Subject: joining the knife motor to its crank housing, 200 sets a year.

Everything lies on the crank's axis; z = 0 is the middle of the housing and the motor is on the negative side. The housing's face is at z = -25, with a 26 mm bore and M3 threads at ±16 mm in x and y. In the bore sits the crank's main bearing, 26 mm outside. Its outer ring's face is at z = -12.5, and the ring must be held endways.

The motor's face is at z = -42. It has a 20 mm pilot, 2 mm high, and M3 screws on the same square. A 14 mm coupling runs from z = -39 to -17; its set screw at z = -35.5 is tightened from the -x side. The crank's counterweight sweeps a radius of 9.5 mm from z = -16.5 to -12.5. Speed is 18,000 rpm at 0.04 N m, so the shafts must line up.

At 18,000 rpm, alignment comes first. The spigot that enters the housing and the bore that centres the motor are therefore milled in one set-up, from 6061-T6, and the piece is anodised.

The body is 39 mm square. Its spigot, 25.97 mm in diameter, reaches in to the bearing's outer ring. The body stops at z = -25.3, which is 0.3 mm short of the housing, so the motor's four screws press the spigot on the ring and not the body on the housing.

One 20 H7 bore (20.00 to 20.02 mm) runs right through. It takes the motor's pilot, leaves 3 mm round the coupling and clears the counterweight by 0.5 mm. The spigot's wall is then 3 mm. A 4 mm hole in the -x side lets a hex key reach the coupling's set screw.

The bore is this close because an easy fit doesn't centre the motor well enough. In a 20.1 mm bore the 20 mm pilot has 0.1 mm of play, and the spigot has 0.03 mm in the housing, so the shafts can stand 0.065 mm out of line, where so small a jaw coupling at this speed wants about 0.03 mm. H7, measured after anodising, leaves the pilot 0.02 mm at most and brings the shafts within 0.025 mm. The model has the bore at 20.01 mm, the middle of its tolerance.

The model, in CadQuery:

```python
"""Motor spacer. Centres the motor, and its spigot clamps the main bearing."""

import cadquery as cq

CASE_W = 50
RETAINER_GAP = 0.3  # the spacer's body stands off the housing, so that the screws clamp the bearing's outer ring
MAIN_BEARING_Z = (-12.5, -4.5)
KNIFE_COUPLING_Z, KNIFE_MOTOR_Z, KNIFE_MOTOR_W, KNIFE_PILOT = (-39, -17), -42, 39, 20  # a jaw coupling keeps the crank's load off the motor's bearings
M3_CLEARANCE = 3.4

SPACER_SPIGOT_Z = (-CASE_W / 2 - RETAINER_GAP, MAIN_BEARING_Z[0])

# the key's way to the coupling
key_way = (
    cq.Workplane("YZ", origin=(-6, 0, KNIFE_COUPLING_Z[0] + 3.5))
    .circle(4 / 2)
    .extrude(-KNIFE_MOTOR_W)
)

spacer = (
    cq.Workplane("XY", origin=(0, 0, KNIFE_MOTOR_Z))
    .rect(KNIFE_MOTOR_W, KNIFE_MOTOR_W)
    .extrude(SPACER_SPIGOT_Z[0] - KNIFE_MOTOR_Z)
    .edges("|Z")
    .fillet(3)
    .faces(">Z")
    .workplane()
    .circle(25.97 / 2)
    .extrude(SPACER_SPIGOT_Z[1] - SPACER_SPIGOT_Z[0])
    .faces(">Z")
    .workplane()
    .hole(KNIFE_PILOT + 0.01)  # 20 H7 after anodising, drawn at mid-tolerance
    .cut(key_way)
    .faces("<Z")
    .workplane(origin=(0, 0, KNIFE_MOTOR_Z))
    .rarray(32, 32, 2, 2)
    .hole(M3_CLEARANCE)
)

result = spacer
```
